Wafer tweezers need a sprung upper arm that clamps a 150 mm wafer, 0.675 mm thick, onto a support carried by the arm below. Yearly need: 5,000.

Positions are for the open tool, from the front of the heel joint on its joint face:

- The heels meet over 10 mm behind this point, about 11 mm wide, round-ended and flush.
- The arm below curves 5° away from the joint face over its first 16 mm, at a radius of 183 mm, and mirrors this arm as far as its stop.
- The wafer's back lies on a plane rising forward at 18°. Its rim rests against a 20 mm wide stop, 111.7 mm ahead and 7.0 mm below.
- That stop reaches up to 4.9 mm below the joint face; this arm must pass in front of it.
- The front face may be touched up to 7 mm from the rim, with 4.5 N.
- The jaws stand at least 5 mm open. Each arm then swings about 2° to close, under 3 N at most, applied 50 mm ahead.
- A 70 N pinch must leave no set.
- Height above the joint face: 6.5 mm at most.
- The jaw sees 350 °C and solvents.

Reaching past the stop and touching only the wafer's margin calls for a Z-shaped jaw. It drops 4 mm, in front of the stop, to a lip 2.3 mm long and 20 mm wide. The lip's toe lands 5.7 mm from the rim, inside the 7 mm allowed.

The lip rises forward at 16°. Once both arms have swung 2°, the wafer is about 6° steeper, so the lip touches first with its toe, which is rounded to 0.15 mm. Squeezing harder bows the arm and should roll the lip flat; that needs a test.

Stainless 316L takes the heat and solvents bare. The arm is stamped from 1.25 mm strip, which stays full thickness at the grooved grip. Milling leaves 0.6 mm in the 16 mm leaf, where the arm flexes, and 0.5 mm in the jaw. Closing takes an estimated 1.3 N, or 1.3 × 49.5 / 0.62 = about 100 MPa at the root.

A free leaf would fold under 70 N: 70 × 49.5 / 0.62 = about 5,600 MPa. Here the two leaves roll onto each other and can bend no further than flat, from a radius of 183 mm: 193,000 × 0.3 / 183 = about 316 MPa. Annealed 316L may yield at 170 MPa and would take a set. The strip must therefore be quarter-hard and stress relieved, with a yield of at least 500 MPa.

The part in FreeCAD (millimetres):

```python
"""Upper arm. Its lip holds the front face of the wafer, 4 to 6 in from the rim."""

import math
import FreeCAD as App
import Part
from FreeCAD import Vector

LENGTH = 130
HEEL_LENGTH = 10
TIP_X = HEEL_LENGTH - LENGTH
GRIP_T = 1.25
LEAF_T = 0.6
JAW_T = 0.5
HEAD_X, SHANK_X = -106, -89
GRIP_X, LEAF_X = -29, -16
BOW = [(0, -LEAF_X, 5), (-26, 3, -2), (-76, 3, -2)]
JAW_WIDTH = 20
BEND_R, CORNER_R = 0.5, 0.3
DROP_X, DROP, LIP_LENGTH, LIP_TILT = -113.7, 4, 2.3, 16
TOE_R = 0.15  # polished round
NOSE_R = 34
SHOULDER = (-108, JAW_WIDTH / 2, CORNER_R)
FLARE = (-104.5, 4.6, 12)
NECK = (-92, 3.1, 70)
SWELL = (-50, 6.1, 200)
WAIST = (-19, 4.5, 200)
HEEL = (HEEL_LENGTH, 5.6, 5.3)
SIDE = [SHOULDER, FLARE, NECK, SWELL, WAIST, HEEL]
GROOVES, GROOVE_X, GROOVE_PITCH = 39, -68.5, 1
GROOVE_WIDTH, GROOVE_DEPTH = 0.5, 0.2
BEVEL_WIDTH, BEVEL_DEPTH = 0.5, 0.35
BEVEL_STATIONS = range(HEAD_X, HEEL_LENGTH, 5)


def turned(vector, angle):
    """The vector turned in the XZ plane, from +x towards +z."""
    return App.Rotation(Vector(0, -1, 0), angle).multVec(vector)


def bow(x, above=0):
    """Where the bends take the point (x, z) of the flat arm that lies so far above its inner face."""
    point = Vector(x, 0, above)
    for start, length, angle in reversed(BOW):
        run = min(max(start - x, 0), length)
        centre = Vector(start, 0, length / math.radians(angle))
        point = centre + turned(point + Vector(run, 0, 0) - centre, -angle * run / length)
    return point


def thickness(x):
    """Each ramp between two zones is an S of two equal curves."""
    t = LEAF_T
    for start, end, change in ((LEAF_X, GRIP_X, GRIP_T - LEAF_T), (SHANK_X, HEAD_X, JAW_T - GRIP_T)):
        u = min(max((x - start) / (end - start), 0), 1)
        t += change * (2 * u ** 2 if u < 0.5 else 1 - 2 * (1 - u) ** 2)
    return t


def jaw_line(x, wall, length, tilt, way):
    """Knee, foot and tip of a jaw's middle line; its wall runs outward (way 1) or inward (way -1)."""
    turn = way * tilt
    knee = bow(x, JAW_T / 2)
    foot = knee + turned(Vector(0, 0, way * wall), turn)
    return knee, foot, foot + turned(Vector(-length - JAW_T / 2, 0, 0), turn)


LIP = (DROP_X, DROP, LIP_LENGTH, LIP_TILT, -1)
UPPER_JAW = jaw_line(*LIP)


def rounded(corners):
    """Edges of a polyline through (point, radius) corners, all rounded but the first and the last."""
    edges, start = [], corners[0][0]
    for (before, _), (corner, radius), (after, _) in zip(corners, corners[1:], corners[2:]):
        back = (before - corner).normalize()
        ahead = (after - corner).normalize()
        half = back.getAngle(ahead) / 2
        reach = radius / math.tan(half)
        middle = corner + (back + ahead).normalize() * (radius / math.sin(half) - radius)
        arc_start, arc_end = corner + back * reach, corner + ahead * reach
        edges.append(Part.makeLine(start, arc_start))
        edges.append(Part.Arc(arc_start, middle, arc_end).toShape())
        start = arc_end
    edges.append(Part.makeLine(start, corners[-1][0]))
    return edges


def plan(tip=TIP_X):
    """The outline of both arms, seen from above, with the round nose at `tip`, as a tall block."""
    nose_x = tip + NOSE_R - (NOSE_R ** 2 - (JAW_WIDTH / 2) ** 2) ** 0.5
    side = [(nose_x, JAW_WIDTH / 2, CORNER_R), *SIDE]
    corners = [(x, -y, r) for x, y, r in side] + side[::-1]
    corners = [(Vector(x, y, -JAW_WIDTH), r) for x, y, r in corners]
    nose = Part.Arc(corners[-1][0], Vector(tip, 0, -JAW_WIDTH), corners[0][0]).toShape()
    outline = Part.Face(Part.Wire(rounded(corners) + [nose]))
    block = outline.extrude(Vector(0, 0, 2 * JAW_WIDTH))
    return block.makeFillet(CORNER_R, [e for e in block.Edges if abs(e.CenterOfMass.x - nose_x) < 1e-6])


def vee(u, z, flare):
    """Corners of a notch whose root is at (u, z); each flank leans out by `flare` per millimetre of height."""
    return [(u, z), (u + flare, z + 1), (u - flare, z + 1)]


def across(wire):
    """The profile in the XZ plane, extruded to both sides."""
    face = Part.Face(wire).translated(Vector(0, -JAW_WIDTH, 0))
    return face.extrude(Vector(0, 2 * JAW_WIDTH, 0))


def bent_strip(jaw):
    """An arm without its outline: tapered, bowed and bent."""
    ramps = (LEAF_X, (LEAF_X + GRIP_X) / 2, GRIP_X, SHANK_X, (SHANK_X + HEAD_X) / 2, HEAD_X)
    stations = sorted({HEEL_LENGTH, *ramps, *(x for start, length, _ in BOW for x in (start, start - length))})

    # heel, leaf, grip and shank
    edges = [Part.makeLine(bow(HEEL_LENGTH), bow(HEEL_LENGTH, thickness(HEEL_LENGTH)))]
    for a, b in zip(stations, stations[1:]):
        for outer in (0, 1):
            start, middle, end = (bow(x, outer * thickness(x)) for x in (a, (a + b) / 2, b))
            if middle.isEqual((start + end) * 0.5, 1e-5):
                edges.append(Part.makeLine(start, end))
            else:
                edges.append(Part.Arc(start, middle, end).toShape())

    # head and jaw
    points = [bow(HEAD_X, JAW_T / 2), *jaw]
    normals = [turned((b - a).normalize(), -90) for a, b in zip(points, points[1:])]
    offsets = [(m + n) * (JAW_T / 2 / (1 + m.dot(n)))
               for m, n in zip(normals[:1] + normals, normals + normals[-1:])]
    outer_radii = (0, BEND_R + JAW_T, BEND_R, 0)
    inner_radii = (0, BEND_R, BEND_R + JAW_T, 0)
    edges += rounded([(p + o, r) for p, o, r in zip(points, offsets, outer_radii)])
    edges += rounded([(p - o, r) for p, o, r in zip(points, offsets, inner_radii)])
    edges.append(Part.makeLine(points[-1] + offsets[-1], points[-1] - offsets[-1]))

    return across(Part.Wire(Part.sortEdges(edges)[0]))


def coined_strip(jaw):
    """The bent strip with its serrations and edge bevels."""
    outline, strip = plan(), bent_strip(jaw)

    grooves = []  # serrations
    for k in range(GROOVES):
        groove = vee(GROOVE_X + k * GROOVE_PITCH, GRIP_T - GROOVE_DEPTH, GROOVE_WIDTH / 2 / GROOVE_DEPTH)
        points = [bow(x, z) for x, z in groove]
        grooves.append(across(Part.makePolygon(points + points[:1])))
    strip = strip.cut(grooves).removeSplitter()

    for side in (1, -1):  # edge bevels, which narrow with the leaf and run out on the head's ramp and the heel's round
        sections = []
        for x in BEVEL_STATIONS:
            station = min(x, HEEL_LENGTH / 2)
            half_width = outline.common(Part.makeLine(Vector(station, 0, 0), Vector(station, JAW_WIDTH, 0)))
            y = max(v.Y for v in half_width.Vertexes)
            land = thickness(max(x, SHANK_X)) * (1 - BEVEL_DEPTH / GRIP_T)
            root = bow(x, land - BEVEL_DEPTH / 2)
            notch = vee(side * (y + BEVEL_WIDTH / 2), root.z, BEVEL_WIDTH / BEVEL_DEPTH)
            points = [Vector(root.x, u, z) for u, z in notch]
            sections.append(Part.makePolygon(points + points[:1]))
        strip = strip.cut(Part.makeLoft(sections, True, False, False, 8))
    return strip


arm = coined_strip(UPPER_JAW).common(plan()).removeSplitter()
full_width = [e for e in arm.Edges if abs(e.Length - JAW_WIDTH) < 1e-4]
toe = sorted(full_width, key=lambda e: e.CenterOfMass.x)[:2]
arm = arm.makeFillet(TOE_R, toe)

result = arm
Part.show(result)
```
